On the front of the robot's chest sits a display of 13 x 13 blue LEDs at 3 mm pitch, on a 42 mm square board. Their solder pads face forward, and transfer tape round the board's rim holds it to its carrier. A gesture sensor sits below it. Design the plate that carries both and forms the visible front.

Measure from the midpoint between two M3 posts, which stand at x ±28 and end 6.5 mm ahead of the chest. The LED field is centred 15.6 up. The sensor module has M2 holes at x ±10, 21.7 down, and needs a clear view forward between them, at least 12 x 15 mm. The chest's top edge is 37.8 up.

This plate is the foremost thing on the torso, so it meets the floor when the robot, up to 2 kg, falls on its front. Yearly need: 300.

The LED board lies flat against the back of this plate, with its pads towards it, so the plate must not conduct. That rules out bare metal and leads me to phenolic laminate, 2.5 mm thick. A router cuts the outline and the window from flat sheet and drills the small holes, with no mould to pay for at 300 a year.

The body is 46 mm wide, just enough to cover the 42 mm LED board, and 75.3 high. The posts stand further out than that, so a round lobe of 11 mm radius grows out on each side, blended with 5 mm radii to avoid sharp inner corners.

Each LED shines through its own 2.2 mm hole, which keeps the dots apart. That leaves webs of 0.8 mm between holes. They are the weak place in a fall on the front, and I want them drop-tested. The sensor looks through a 14.5 x 18.5 mm window with 5 mm corners, between its two M2 holes.

CAD program (CadQuery, mm):

```python
"""Chest carrier. Lies flat; y is the height over its two fixing holes."""

import cadquery as cq

M2_CLOSE = 2.2
M3_HOLE = 3.4
CARRIER_X = 23
CARRIER_Z = (250, 325.3)
CARRIER_POST = (28, 288)
CARRIER_T = 2.5
LOBE_R, LOBE_BLEND = 11, 5
WINDOW, WINDOW_Z, GESTURE_POST = (14.5, 18.5, 5), 266.3, 10
DOTS, DOT_PITCH, DOT_D, DOT_Z = 13, 3, 2.2, 303.6


def either(u, v):
    return [(u, v), (-u, v)]


z = CARRIER_POST[1]

lobes = cq.Workplane("XY").pushPoints(either(CARRIER_X, 0)).circle(LOBE_R).extrude(CARRIER_T)
window = cq.Sketch().rect(*WINDOW[:2]).vertices().fillet(WINDOW[2])

carrier = (
    cq.Workplane("XY")
    .center(0, sum(CARRIER_Z) / 2 - z)
    .rect(2 * CARRIER_X, CARRIER_Z[1] - CARRIER_Z[0])
    .extrude(CARRIER_T)
    .edges("|Z")
    .fillet(2)
    .union(lobes)
    .edges("|Z")
    .filter(lambda e: abs(abs(e.Center().y) - LOBE_R) < 0.01)
    .fillet(LOBE_BLEND)
)

carrier = (
    carrier.faces(">Z")
    .workplane(origin=(0, WINDOW_Z - z, 0))
    .placeSketch(window)
    .cutBlind(-CARRIER_T)
    .faces(">Z")
    .workplane(origin=(0, 0, 0))
    .pushPoints(either(CARRIER_POST[0], 0))
    .hole(M3_HOLE)
    .faces(">Z")
    .workplane(origin=(0, WINDOW_Z - z, 0))
    .pushPoints(either(GESTURE_POST, 0))
    .hole(M2_CLOSE)
    .faces(">Z")
    .workplane(origin=(0, DOT_Z - z, 0))
    .rarray(DOT_PITCH, DOT_PITCH, DOTS, DOTS)
    .hole(DOT_D)
)

result = carrier
```
